Central frame of a 25 kg quadcopter; 300 a year. Datum: its centre in the arms' plane, nose to −y, z up, mm.

Four carbon tubes, 30 outside, enter at 45° to the nose, inner ends at radius 68. Each brings 147 N of lift from radius 696.5. Each is held by a collet (cone of 8° a side, 33.6 across at radius 140.5) under an M35 × 1 collar, and by two M4 bolts in 6 mm spacers at radii 80 and 101.

Screwed to it:
- avionics plate at z 19 and power board at z −30: M3, radius 48, on the axes
- canopy: M3 at (±57, −92) and (±80, 20), z 21
- belly cover: M3, radius 79, on the axes, z −22
- legs: M4 from below, x ±120, y ±28.5 and ±63.5, z −5
- lead clamp: M3 at (−78.4, 43.5) and (−86.6, 23.1), z −29.7

Both covers seal on foam. It gets hosed down; a bought vent fills a 6 mm hole. Seven leads to the nose pass a grommet in a notch of the hull's rim, 14 wide and 6 deep at x 33. Each arm's leads pass a rubber bung in a 28.5 mm bore, radius 58 to 68.

Taped to the hull's web, z 1.5: radio, 44 × 28 × 12, at (0, −88.5), and satellite receiver, 50 × 30 × 13, at (0, 88.5).

Four arm moments must cross a hull that is open in the middle for boards and leads. Two straight ribs, 4 × 40 mm, therefore run from each socket to the next, round a square well. Draft thins them to 3.5 mm at top and bottom, which leaves the two 1,940 mm³. They see 147 N × 0.61 m × 0.71 / 1,940 mm³, about 33 MPa, which suits PA6-GF30.

One moulding replaces a bolted frame, with a slide for each socket. Walls are 3 mm with 0.7° draft. Most inside corners of the hull get only 0.5 mm radius, because more would thicken the crossings of ribs, deck and sockets. The sockets are drilled to 30.1 mm and tapped after moulding, since a drafted core would not grip a tube evenly.

Side wings carry the leg screws on a ribbed deck, pocketed from below. The screws go into brass inserts. The hull's rim runs level over the sockets, so the canopy's gasket lies on one plane. The sprue stands where the vent hole is drilled later, so its scar disappears.

CAD program (build123d, mm):

```python
"""Body."""

import math
from functools import cache
from build123d import *

ARM_ANGLES = (-45, 45, 135, 225)  # front left, rear left, rear right, front right
TUBE_D, TUBE_BORE = 30, 27
TUBE_SEAT_D = TUBE_D + 0.1
DRAFT = 0.7
INSERT_L = {3: 5, 4: 8}
BODY_WALL, RIB, BODY_TURN = 3, 2.2, 45
HULL = [(58, -108), (98, -58), (98, 58), (58, 108)]
HULL_TOP, RIB_TOP, HULL_BOTTOM = 19, 16, -20  # the hull's rim runs level over the sockets, and carries the canopy's gasket
GASKET_SQUEEZED = 2
NOSE_WAY_X, NOSE_WAY = 33, (14, 6)  # the notch in that rim for the nose's leads
WING = [(86, -86), (104, -104), (132, -76), (132, 76), (104, 104), (86, 86)]
WING_TOP, WING_BOTTOM = 10, -5
WING_RIB, WING_BOSS_D = 2, 9.8  # at their tips
POCKET_R, ROOT_R = BODY_WALL / 2, 1  # at the roofs of the wings' pockets, with 0.5 more in their upright corners, and round the two bosses that stand free in the hull
HULL_R = 0.5  # more would make lumps where the chords cross deck and sockets
WELL_R = 56  # half of the square well
CHORDS, CHORD_T, CHORD_H = (WELL_R + 2, 70), 4, 40
SOCKET_D, SOCKET_FLOOR_R, SOCKET_END_R = 36, 68, 149
MOUTH_D, MOUTH_L = 39, 13
GLAND_D, GLAND_L, GLAND_NOSE = 35, 7, 9.5  # M35 x 1 inside the socket, where a tap can cut it
WEDGE_D = 33.6
WEDGE_TAPER = 8
COLLAR_GAP = 1
WEDGE_R = SOCKET_END_R + COLLAR_GAP - GLAND_NOSE
GLAND_BORES = [(GLAND_D + 0.5, 1), (GLAND_D - 1, GLAND_NOSE + 0.1)]  # diameter, depth
ARM_BOLT_R = (80, 101)
ARM_BOLT_SEAT = 20
SPACER_D = 6
POST_R, POST_TOP, POST_BOTTOM = 48, 19, -30
CANOPY_SCREWS = [(57, -92), (-57, -92), (80, 20), (-80, 20)]
CANOPY_SEAT, BELLY_SEAT = HULL_TOP + GASKET_SQUEEZED, HULL_BOTTOM - GASKET_SQUEEZED  # the covers seat on their bosses
VENT_HOLE, VENT_AT = 6, (84, 10)  # the deck's one hole takes a membrane vent, for the barometer
BELLY_EAR_R = 79
LEAD_WAY_ANGLE = 158
GRIP_R = 89
GRIP_SCREW_Y = 11
GRIP_Z = -27
GRIP_GAP = 5.4
LEG_Y = 46
LEG_TOP_X = 120
SEAT_SCREW_Y = 17.5


def polar(r, angle):
    return (r * math.cos(math.radians(angle)), r * math.sin(math.radians(angle)))


def ring_of(r, count=4, start=0):
    return [polar(r, start + k * 360 / count) for k in range(count)]


def both_sides(half):
    return [*half, *((-x, y) for x, y in reversed(half))]


def octagon(r):
    return ring_of(r / math.cos(math.pi / 8), 8, 22.5)


def outline(points, radius=0, inset=0):
    with BuildSketch() as sketch:
        Polygon(*points, align=None)
        if inset:
            offset(amount=-inset, kind=Kind.INTERSECTION)
        if radius:
            fillet(sketch.vertices(), radius)
    face = sketch.face()
    return face if face.normal_at().Z > 0 else -face


def oblong(w, h, radius=0, at=(0, 0)):
    return outline([(at[0] + x * w / 2, at[1] + y * h / 2) for x, y in ((1, -1), (1, 1), (-1, 1), (-1, -1))], radius)


def drafted(face, z0, z1, draft=DRAFT):
    """A prism from z0 to z1 that narrows toward z1."""
    face = face.moved(Location((0, 0, z0)))
    return Solid.extrude_taper(face if z1 > z0 else -face, (0, 0, z1 - z0), draft)


def parted(face, top, bottom, draft=DRAFT):
    """A prism that narrows both ways from the parting plane z = 0."""
    return drafted(face, 0, top, draft).fuse(drafted(face, 0, bottom, draft))


def rod(a, b, d, draft=0):
    """A round bar from a to b, d across at a."""
    way = Vector(b) - Vector(a)
    if not draft:
        return Solid.make_cylinder(d / 2, way.length, Plane(a, z_dir=way))
    return Solid.make_cone(d / 2, d / 2 - way.length * math.tan(math.radians(draft)), way.length, Plane(a, z_dir=way))


def slab(x, y, z):
    return Solid.make_box(x[1] - x[0], y[1] - y[0], z[1] - z[0], Plane((x[0], y[0], z[0])))


def turned(profile):
    """The solid of a (radius, z) profile."""
    return Solid.revolve(Face(Wire.make_polygon([(r, 0, z) for r, z in profile])), 360, Axis.Z)


def rib(a, b, top, bottom, t=RIB):
    """A wall from a to b that thins both ways from z = 0."""
    way, slope = Vector(*b) - Vector(*a), math.tan(math.radians(DRAFT))
    side = [(t / 2 - abs(z) * slope, z) for z in sorted({bottom, 0, top})]
    plane = Plane(a, x_dir=Vector(0, 0, 1).cross(way), z_dir=way)
    return Solid.extrude(plane * Face(Wire.make_polygon([*side, *((-x, z) for x, z in reversed(side))])), way)


def post(at, d, top, bottom):
    ends = [rod((*at, 0), (*at, z), d, DRAFT) for z in (top, bottom) if z]
    return ends[0].fuse(*ends[1:]) if ends[1:] else ends[0]


def around(shape, count=4, start=0):
    return [shape.rotate(Axis.Z, start + k * 360 / count) for k in range(count)]


OUTWARD = Rot(0, 90, 0)
GRIP = Rot(0, 0, LEAD_WAY_ANGLE) * Pos(GRIP_R, 0, GRIP_Z)
GRIP_SCREWS = [tuple((GRIP * Pos(0, y, 0)).position)[:2] for y in (-GRIP_SCREW_Y, GRIP_SCREW_Y)]
GRIP_SEAT = GRIP_Z - GRIP_GAP / 2
SEAT_HOLES = [(side * LEG_TOP_X, leg + y) for side in (1, -1) for leg in (-side * LEG_Y, side * LEG_Y) for y in (-SEAT_SCREW_Y, SEAT_SCREW_Y)]


def drilled_seat(d, mouth, floor):
    """A drilled socket along z, which ends in the drill's point."""
    return turned([(0, mouth), (d / 2, mouth), (d / 2, floor), (0, floor + math.copysign(d / 2 / math.tan(math.radians(59)), floor - mouth))])


def cable_way():
    return rod((SOCKET_FLOOR_R, 0, 0), (WELL_R - 2, 0, 0), TUBE_BORE + 1.5, 0.7)


def wedge_seat():
    """The cone in a socket's mouth that closes the collet on the tube."""
    end = WEDGE_R - (WEDGE_D - TUBE_D + 0.2) / 2 / math.tan(math.radians(WEDGE_TAPER))
    return rod((WEDGE_R, 0, 0), (end, 0, 0), WEDGE_D, WEDGE_TAPER)


def insert_hole(at, mouth, floor, size):
    """A straight seat for a threaded insert, and the drafted core behind it."""
    seat = mouth + math.copysign(INSERT_L[size] + 0.3, floor - mouth)
    return rod((*at, mouth), (*at, seat), size + 1).fuse(rod((*at, seat), (*at, floor), size + 0.8, DRAFT))


def nose_way():
    return drafted(oblong(NOSE_WAY[0], 2 * BODY_WALL, at=(NOSE_WAY_X, HULL[0][1] + BODY_WALL / 2)), HULL_TOP, HULL_TOP - NOSE_WAY[1], 3)


def inside_corners(part):
    """The edges at which two faces meet in a sharp hollow corner."""
    sides = {}
    for face in part.faces():
        for edge in face.edges():
            sides.setdefault(edge, []).append((edge, face.normal_at(edge @ 0.5)))
    pairs = [pair for pair in sides.values() if len(pair) == 2]
    return [edge for (edge, a), (_, b) in pairs if a.get_angle(b) > 35 and a.cross(b).dot(edge % 0.5) < 0]


def wing_pockets():
    """The rooms under one wing's deck, between its rim, its ribs and their bosses; the deck is solid where it meets a socket."""
    mouth, bosses = SOCKET_END_R - MOUTH_L, [at for at in SEAT_HOLES if at[0] > 0]
    flank = [(0, SOCKET_D / 2), (mouth - 14, SOCKET_D / 2), (mouth - 2, MOUTH_D / 2), (SOCKET_END_R, MOUTH_D / 2)]
    with BuildSketch() as plan:
        add(outline(WING, 0, BODY_WALL))
        add(outline(both_sides(HULL), 6, -0.2), mode=Mode.SUBTRACT)
        add([outline([*flank, *((x, -y) for x, y in reversed(flank))], 0, -0.1).rotate(Axis.Z, angle) for angle in ARM_ANGLES[:2]], mode=Mode.SUBTRACT)
        with Locations((WING[2][0], 0), *bosses):
            Rectangle(WING[2][0], WING_RIB, mode=Mode.SUBTRACT)
        with Locations(*bosses):
            Circle(WING_BOSS_D / 2, mode=Mode.SUBTRACT)
        offset(amount=-POCKET_R - 0.5)
        offset(amount=POCKET_R + 0.5)
    with BuildPart() as pockets:
        add([drafted(face if face.normal_at().Z > 0 else -face, WING_BOTTOM, WING_TOP - BODY_WALL) for face in plan.faces()])
        fillet(pockets.edges().group_by(Axis.Z)[-1], POCKET_R)
    return pockets.part


@cache
def make_body(bored=True):
    hull, half = both_sides(HULL), BODY_WALL / 2
    rib_end = HULL[1][0] - half
    with BuildPart() as body:
        # Side wings: a deck with a rim and ribs under it, for the leg seats
        add(parted(outline(WING, 3), WING_TOP, WING_BOTTOM))
        add(wing_pockets(), mode=Mode.SUBTRACT)
        mirror(about=Plane.YZ)
        # Hull: a wall round a web
        add(parted(outline(hull, 6), HULL_TOP, HULL_BOTTOM))
        for start, end in ((half, HULL_TOP + 1), (-half, HULL_BOTTOM - 1)):
            add(drafted(outline(hull, 3, BODY_WALL), start, end, -DRAFT), mode=Mode.SUBTRACT)
        # Central well and ribs; above the web, nose and tail keep a bay for the receivers
        add(slab((-CHORDS[0], CHORDS[0]), (-CHORDS[0], CHORDS[0]), (-BODY_WALL, BODY_WALL)), mode=Mode.SUBTRACT)
        for c in CHORDS:
            add(around(rib((c, -c), (c, c), CHORD_H / 2, -CHORD_H / 2, CHORD_T)))
        for side in (1, -1):
            add([rib((side * CHORDS[1], y), (side * rib_end, y), RIB_TOP, HULL_BOTTOM) for y in (-20, 0, 20)])
            add([rib((x, side * CHORDS[1]), (x, side * (HULL[3][1] - half)), 0, HULL_BOTTOM) for x in (-20, 0, 20)])
        # Under the deck, four walls across the sockets close the outer chords to an octagon, the seat of the belly's gasket
        add(around(rib(*octagon(CHORDS[1])[:2], 0, HULL_BOTTOM, BODY_WALL)))
        # Four sockets, and four posts for the power board and the avionics plate
        mouth = SOCKET_END_R - MOUTH_L
        socket = [(0, WELL_R), (SOCKET_D / 2, WELL_R + half), (SOCKET_D / 2, mouth - 2.5), (MOUTH_D / 2, mouth), (MOUTH_D / 2, SOCKET_END_R), (0, SOCKET_END_R)]
        add(around(turned(socket).moved(OUTWARD), start=45))
        add(around(post((POST_R, 0), 9, POST_TOP, POST_BOTTOM)) + around(rib((POST_R + 3, 0), (CHORDS[0], 0), RIB_TOP, HULL_BOTTOM)))
        # Bosses for the arm bolts, the canopy, the belly cover and the cord grip
        for r in ARM_BOLT_R:
            add(around(rod((r, 0, -ARM_BOLT_SEAT), (r, 0, ARM_BOLT_SEAT), 11), start=45))
        add([post(at, 8.6, CANOPY_SEAT, 0) for at in CANOPY_SCREWS])
        add(around(post((BELLY_EAR_R, 0), 8.6, 0, BELLY_SEAT)))
        add([*(post(at, 8.6, 0, GRIP_SEAT) for at in GRIP_SCREWS), rib(*GRIP_SCREWS, 0, GRIP_SEAT + GRIP_GAP, 3)])
        # Within the hull, every wall, rib, socket and boss runs into the next with a radius
        within = outline(hull, 6, half)
        corners = [edge for edge in inside_corners(body.part) if within.is_inside((edge.center().X, edge.center().Y, 0))]
        fillet([edge for edge in corners if not edge.is_closed], HULL_R)
        fillet([edge for edge in corners if edge.is_closed], ROOT_R)  # round the two bosses that stand free
        # The nose's lead way, vent, sockets, bolt holes, and the cored holes of the inserts; the sprue stands in the vent's place
        holes = [nose_way(), *(insert_hole(at, z, math.copysign(1, z), 3) for at in ring_of(POST_R) for z in (POST_TOP, POST_BOTTOM))]
        holes += [insert_hole(at, CANOPY_SEAT, 3, 3) for at in CANOPY_SCREWS] + [insert_hole(at, BELLY_SEAT, -3, 3) for at in ring_of(BELLY_EAR_R)]
        holes += [insert_hole(at, WING_BOTTOM, WING_TOP - 2.5, 4) for at in SEAT_HOLES] + [insert_hole(at, GRIP_SEAT, -3, 3) for at in GRIP_SCREWS]
        if bored:
            steps = [drilled_seat(d, SOCKET_END_R, SOCKET_END_R - depth) for d, depth in ((TUBE_SEAT_D, SOCKET_END_R - SOCKET_FLOOR_R), *GLAND_BORES)]
            bore = rod((0, 0, SOCKET_END_R), (0, 0, SOCKET_END_R - GLAND_L - 1), GLAND_D).fuse(*steps).moved(OUTWARD).fuse(cable_way(), wedge_seat())
            bore = bore.fuse(*(rod((r, 0, -25), (r, 0, 25), SPACER_D + 0.1) for r in ARM_BOLT_R))
            holes += [rod((*VENT_AT, -half), (*VENT_AT, half), VENT_HOLE), *around(bore, start=45)]
        add(holes, mode=Mode.SUBTRACT)
    with BuildPart() as on_axes:  # the piece's own x and y run along its sockets
        add(body.part.rotate(Axis.Z, BODY_TURN))
    return on_axes.part


result = make_body()
```
